A floor-mounted robot arm turns on a slewing bearing; this piece, 300 a year, carries the arm on that bearing, closes its gear housing from below and must let the oil be drained. Measured from the slewing axis and down from the housing's joint face, it meets a rim like a taut belt round circles (x, y, radius) (-165, ±120, 35), (-120, ±168, 35), (160, -268, 38), (290, -278, 30), (292, -75, 28) and (20, 22, 178), with 20 M10 threads and two 10 mm dowel holes evenly spaced 12 mm inside it; the bearing's outer ring, 329 mm across, top at 42 mm, with 20 holes on a 305 mm circle; and a countershaft's 56 mm bearing sleeve, 171 mm out at -45°, foot at 38 mm. Loads are about 6 kNm of tilt and 9.4 kN sideways on the sleeve, while a 306 mm gear wheel passes at 17 mm and a fixed hub with its screws takes up 120 mm all round the axis. The bearing's inner ring is fixed too, 260 mm across and level with the outer one.

The piece needs a stiff ring under the bearing load and a tight tray elsewhere, so it is one sand casting in ductile iron, faced and bored from both sides.

- The tray's floor is 13 mm thick. Over the bearing it grows to 23 mm, which makes the M12 threads 1.9 diameters deep. Its top lies at 19 mm, 2 mm under the gear wheel. The threads run through into the oil, so their screws are laid in sealant.
- A lip reaches 12 mm down round the outer ring and centres it. The middle is open, 246 mm across, to clear the hub and its screws. Below, a recess 267 mm across and 3 mm deep keeps the floor off the bearing's inner ring.
- The sleeve's seat ends only 4 mm above the ring. The ring's screw there is left out, and 19 remain.
- The rim is about 24 mm wide, with the screw heads sunk from below.
- One dowel hole is round. The other is a slot 10.05 mm wide that points at it, so the scatter of their distance cannot jam the joint.
- An M20 × 1.5 plug drains the tray. Some 0.9 l stays in the middle, behind the raised floor and over the bearing, so foul oil is flushed out with a second filling.

The part in build123d (millimetres):

```python
"""Frame bottom. The slewing axis is z, which runs up from the robot's foot: the housing's joint face lies at 287."""

import math
from collections import namedtuple
from functools import cache
from build123d import *

Spur = namedtuple("Spur", "module teeth shift z0 z1")  # teeth from z0 to z1; one tooth stands on +x
Facing = namedtuple("Facing", "plane outline top floor band close", defaults=[0, False])  # band: only so wide along the rim; close: walls stand by it
Seat = namedtuple("Seat", "plane at d top floor rough lead", defaults=[0, 0.8])  # rough: the hole that is there before; lead: its chamfer
Sleeve = namedtuple("Sleeve", "bore outside width rod tang screw")  # a cup whose bore lies ECCENTRIC toward -y; the rod that turns it, that rod over its flat, and the screw that locks it
Hole = namedtuple("Hole", "plane at kind d top floor")  # kind: drill, flat, ream, tap, fine (pitch 1.5) or sink (countersunk for that screw)
PITCH = {3: 0.5, 4: 0.7, 5: 0.8, 6: 1, 8: 1.25, 10: 1.5, 12: 1.75, 16: 2, 20: 2.5}
FINE = 1.5
CLEAR = {3: 3.4, 4: 4.5, 5: 5.5, 6: 6.6, 8: 9, 10: 11, 12: 13.5, 16: 17.5, 20: 24}
STOCK = 2.5
DRAFT = 1.5
PILOT = 0.11
SLOT_PLAY, SLOT_TRAVEL = 0.05, 0.5  # a dowel's slot is so much wider than the dowel, and lets it stand so far off either way
SET_IN = 0.15
ECCENTRIC = 0.3
SLEEVE_BACK = 4


def snug(d):
    """Ball, needle and spherical roller bearings have a play of their own, which a tighter seat than k5 or N7 would take up."""
    return 0.01 if d <= 40 else 0.02 if d <= 80 else 0.03


def race_bore(d):
    return d - snug(d)


def polar(r, angle, about=(0, 0)):
    return about[0] + r * math.cos(math.radians(angle)), about[1] + r * math.sin(math.radians(angle))


def ring(pcd, count, first=0, about=(0, 0)):
    return [polar(pcd / 2, first + 360 * k / count, about) for k in range(count)]


def rounded(*corners):
    """The circles that round a polygon's corners (x, y, radius), anticlockwise; a hollow corner gives a negative radius."""
    if sum(a[0] * b[1] - b[0] * a[1] for a, b in zip(corners, corners[1:] + corners[:1])) < 0:
        corners = corners[::-1]
    circles = []
    for before, (x, y, r), after in zip(corners[-1:] + corners[:-1], corners, corners[1:] + corners[:1]):
        a, b = math.atan2(y - before[1], x - before[0]), math.atan2(after[1] - y, after[0] - x)
        bend = (b - a + math.pi) % math.tau - math.pi
        r = math.copysign(r, bend)
        circles.append((*polar(r / math.cos(bend / 2), math.degrees(a + bend / 2) + 90, (x, y)), r))
    return circles


def belt(circles, grow=0, least=3):
    """The arcs (centre, radius, first angle, sweep) of an outline laid anticlockwise round circles (x, y, r), and moved outward by grow."""
    if len(circles) == 1:
        return [(circles[0][:2], circles[0][2] + grow, 0, 360)]
    normals = [math.degrees(math.atan2(b[1] - a[1], b[0] - a[0]) - math.acos((a[2] - b[2]) / math.dist(a[:2], b[:2]))) for a, b in zip(circles, circles[1:] + circles[:1])]
    arcs = []
    for (x, y, r), first, last in zip(circles, normals[-1:] + normals[:-1], normals):
        sweep = (last - first) % 360 - 360 * (r < 0)
        radius = max(r + grow, min(r, least)) if r >= 0 else min(r + grow, max(r, -least))
        arcs.append((polar((r + grow - radius) / math.cos(math.radians(sweep / 2)), first + sweep / 2, (x, y)), radius, first, sweep))
    return arcs


def outline(circles, grow=0):
    """The sketch of such an outline."""
    arcs = belt(circles, grow)
    if len(arcs) == 1:
        return Face(Wire.make_circle(arcs[0][1], Plane((*arcs[0][0], 0))))
    edges = []
    for (centre, r, first, sweep), (onward, radius, angle, _) in zip(arcs, arcs[1:] + arcs[:1]):
        if r:
            edges.append(Edge.make_three_point_arc(*(polar(r, first + sweep * f, centre) for f in (0, 0.5, 1))))
        edges.append(Edge.make_line(polar(r, first + sweep, centre), polar(radius, angle, onward)))
    return Face(Wire(edges))


def along(circles, grow, count, first=0.0):
    """Points at even steps along an outline."""
    wire = outline(circles, grow).outer_wire()
    return [(round(p.X), round(p.Y)) for p in (wire.position_at((k + first) / count) for k in range(count))]


def holes(plane, points, kind, d, top, floor):
    return [Hole(plane, at, kind, d, top, floor) for at in points]


def dowel_slot(plane, pair, d, top, floor):
    """The slot for the first of two dowels. It points at the second one's round hole, so it clocks the piece and takes up the scatter of their distance."""
    (x, y), (u, v) = pair
    angle = math.degrees(math.atan2(v - y, u - x))
    return Facing(plane, [(*polar(s * SLOT_TRAVEL, angle, (x, y)), (d + SLOT_PLAY) / 2) for s in (-1, 1)], top, floor, 0, True)


O = (0, 0)
PLAN = Plane.XY
SIDE = Plane.XZ
SHOULDER_X, SHOULDER_Z = -200, 680
SLEW_SPLIT = 260
SLEW_D = 329
SLEW_TOP = 245
SLEW_HOLES = ring(305, 20)
SLEW_OUTER = SLEW_HOLES[1:]  # the lay shaft's bearing stands over the first hole
TRAIN_ANGLE, TRAIN_RISE = -45, 102
OUTPUT_TEETH, SECOND_TEETH = Spur(3, 101, -0.5, 168, 212), Spur(3, 13, 0.5, 167.5, 235)


def centres(a, b, set_in=SET_IN):
    return a.module * (a.teeth + b.teeth) / 2 - set_in


LAY = (centres(OUTPUT_TEETH, SECOND_TEETH), 0)
LAY_SLEEVE, LAY_SEAT = Sleeve(race_bore(47), 56, 15, 8, 5, 12), (LAY[0], ECCENTRIC)  # the sleeves are drawn in the middle of their range
LAY_INNER = 151
INNER_POCKET = LAY_INNER - SLEEVE_BACK
SHOULDER = Plane((SHOULDER_X, 0, SHOULDER_Z))


def train_plane(side, origin=(0, 0, 0)):
    """The train of axis 2 (side -1) or 3 (side 1)."""
    u = polar(1, TRAIN_ANGLE)
    return Plane(origin, x_dir=(u[0], 0, u[1]), z_dir=(0, side, 0))


TRAINS = {1: Plane((0, 0, TRAIN_RISE), x_dir=(*polar(1, TRAIN_ANGLE), 0), z_dir=(0, 0, 1)), 2: train_plane(-1, SHOULDER.origin), 3: train_plane(1, SHOULDER.origin)}
TRAIN_1 = Plane((0, 0, 0), x_dir=TRAINS[1].x_dir, z_dir=(0, 0, 1))
PAN_RIM = 233
PAN_LOW = 250
PAN_FLOOR = 263
PAN_BOSS = 268
PAN_BORE = 246
FRAME_JOINT = 287
FRAME = [(-165, 120, 35), (-165, -120, 35), (-120, -168, 35), (160, -268, 38), (290, -278, 30), (292, -75, 28), (20, 22, 178), (-120, 168, 35)]
FRAME_RING = along(FRAME, -12, 22, 0.2)
FRAME_DOWELS = FRAME_RING[::11]
FRAME_SCREWS = [p for p in FRAME_RING if p not in FRAME_DOWELS]
LAY_1 = polar(LAY[0], TRAIN_ANGLE)
PAN_CUTS = [Facing(PLAN, FRAME, FRAME_JOINT + 3, FRAME_JOINT, 28), Seat(TRAIN_1, LAY_SEAT, LAY_SLEEVE.outside, PAN_BOSS + 0.4, TRAIN_RISE + INNER_POCKET),
            Seat(PLAN, O, SLEW_D - 8, SLEW_TOP - 3, SLEW_TOP, SLEW_SPLIT + 10, 0), Seat(PLAN, O, SLEW_D + PILOT, PAN_RIM, SLEW_TOP, SLEW_D - 7)]
DRAIN_AT = (250, -200)
PAN_FIXINGS = holes(PLAN, FRAME_SCREWS, "drill", CLEAR[10], PAN_LOW, FRAME_JOINT + 4)
PAN_SLOT = dowel_slot(PLAN, FRAME_DOWELS, 10, FRAME_JOINT, FRAME_JOINT - 17)
PAN_HOLES = (holes(PLAN, FRAME_SCREWS, "flat", 27, PAN_RIM - 1, PAN_LOW + 11) + holes(PLAN, FRAME_DOWELS[1:], "ream", 10, FRAME_JOINT, PAN_SLOT.floor)
             + holes(TRAIN_1, SLEW_OUTER, "tap", 12, SLEW_TOP, PAN_BOSS + 4) + [Hole(PLAN, DRAIN_AT, "flat", 30, PAN_LOW - 1, PAN_LOW + 2), Hole(PLAN, DRAIN_AT, "fine", 20, PAN_LOW + 2, PAN_FLOOR + 4)])
CUT = Mode.SUBTRACT


def rod(d, z0, z1, plane=PLAN, at=O):
    return Solid.make_cylinder(d / 2, abs(z1 - z0), Plane((*at, min(z0, z1)))).moved(plane.location)


def cone(d0, z0, d1, z1, plane=PLAN, at=O):
    return Solid.make_cone(d0 / 2, d1 / 2, abs(z1 - z0), Plane((*at, z0), x_dir=(1, 0, 0), z_dir=(0, 0, z1 - z0))).moved(plane.location)


def slab(circles, z0, z1, plane=PLAN, draft=0, edge=0, grow=0):
    """An outline extruded from level z0 to z1, leaning inward by draft, with the edge at z1 rounded."""
    solid = Solid.extrude(Pos(0, 0, z0) * outline(circles, grow), (0, 0, z1 - z0))
    if draft:
        solid = solid.draft([f for f in solid.faces() if abs(f.normal_at().Z) < 0.5], Plane((0, 0, z0), z_dir=(0, 0, z1 - z0)), draft)
    if edge:
        solid = solid.fillet(edge, solid.faces().sort_by(Axis.Z)[-1 if z1 > z0 else 0].edges())
    return solid.moved(plane.location)


def spun(*corners, plane=PLAN, at=O):
    """A section of corners (radius, level, fillet) revolved about the plane's normal."""
    return Solid.revolve(SIDE * outline(rounded(*[(*c, 0)[:3] for c in corners])), 360, Axis.Z).moved(plane.location * Pos(*at))


def tap_drill(hole):
    """Diameter and floor of the hole that is drilled for a thread or a reamer."""
    way = math.copysign(1, hole.floor - hole.top)
    if hole.kind == "ream":
        return hole.d - (0.3 if hole.d <= 13 else 0.5), hole.floor + 0.1 * way
    pitch = FINE if hole.kind == "fine" else PITCH[hole.d]
    return round(hole.d - pitch + 0.01, 1), hole.floor + way * 2 * pitch


def removed(feature):
    """What a machined feature takes away."""
    f, way = feature, math.copysign(1, feature.floor - feature.top)
    if isinstance(f, Facing):
        return slab(f.outline, f.top - way, f.floor, f.plane, grow=0 if f.close else 2)
    if isinstance(f, Seat):
        r = f.d / 2
        mouth = [(r + f.lead, f.top - way), (r + f.lead, f.top), (r, f.top + way * f.lead)] if f.lead else [(r, f.top - way * 0.5)]
        return spun((0, mouth[0][1]), *mouth, (r, f.floor), (0, f.floor), plane=f.plane, at=f.at)
    if f.kind == "flat":
        return rod(f.d, f.top, f.floor, f.plane, f.at)
    if f.kind == "sink":
        wall, d, floor = [(1.13 * f.d, f.top), (CLEAR[f.d] / 2, f.top + way * (1.13 * f.d - CLEAR[f.d] / 2))], CLEAR[f.d], f.floor
    elif f.kind == "drill":
        wall, d, floor = [(f.d / 2, f.top)], f.d, f.floor
    else:
        d, floor = tap_drill(f)
        wall = [(f.d / 2, f.top), (f.d / 2, f.floor), (d / 2, f.floor)]
    return spun((0, f.top), *wall, (d / 2, floor), (0, floor + way * 0.3 * d), plane=f.plane, at=f.at)


def machine(*tables):
    """Cuts the features of the tables from the piece that is being built."""
    for table in tables:
        add([removed(feature) for feature in table], mode=CUT)


def cast_piece(casting, *tables):
    """A casting with its machined faces, seats and holes."""
    with BuildPart() as part:
        add(casting)
        machine(*tables)
    return part.part


@cache
def pan_casting():
    """The bottom of the gearbox: it carries the bearing of axis 1 and the lower end of its lay shaft."""
    top = FRAME_JOINT + STOCK
    with BuildPart() as part:
        add(slab(FRAME, top, PAN_LOW, draft=DRAFT, edge=4))
        add(spun((0, PAN_LOW + 2), (184, PAN_LOW + 2), (176, PAN_RIM, 4), (0, PAN_RIM)))
        add(cone(88, PAN_LOW + 2, 72, 240, at=LAY_1))
        add(slab(FRAME, top, PAN_FLOOR, draft=4, edge=6, grow=-24), mode=CUT)
        add(cone(336, PAN_FLOOR - 2, 330, PAN_BOSS))
        add(cone(80, PAN_FLOOR - 2, 76, PAN_BOSS + 0.4, at=LAY_1))
        seat, relief = SLEW_D / 2 - 4, SLEW_SPLIT / 2 + 3.5
        add(spun((0, 220), (seat + 1, 220), (seat, SLEW_TOP - STOCK), (relief + 0.5, SLEW_TOP - STOCK), (relief, SLEW_TOP + 3), (PAN_BORE / 2 + 1, SLEW_TOP + 3), (PAN_BORE / 2, 272), (0, 272)), mode=CUT)
    return part.part


result = cast_piece(pan_casting(), PAN_CUTS, PAN_FIXINGS, PAN_HOLES, [PAN_SLOT])
```
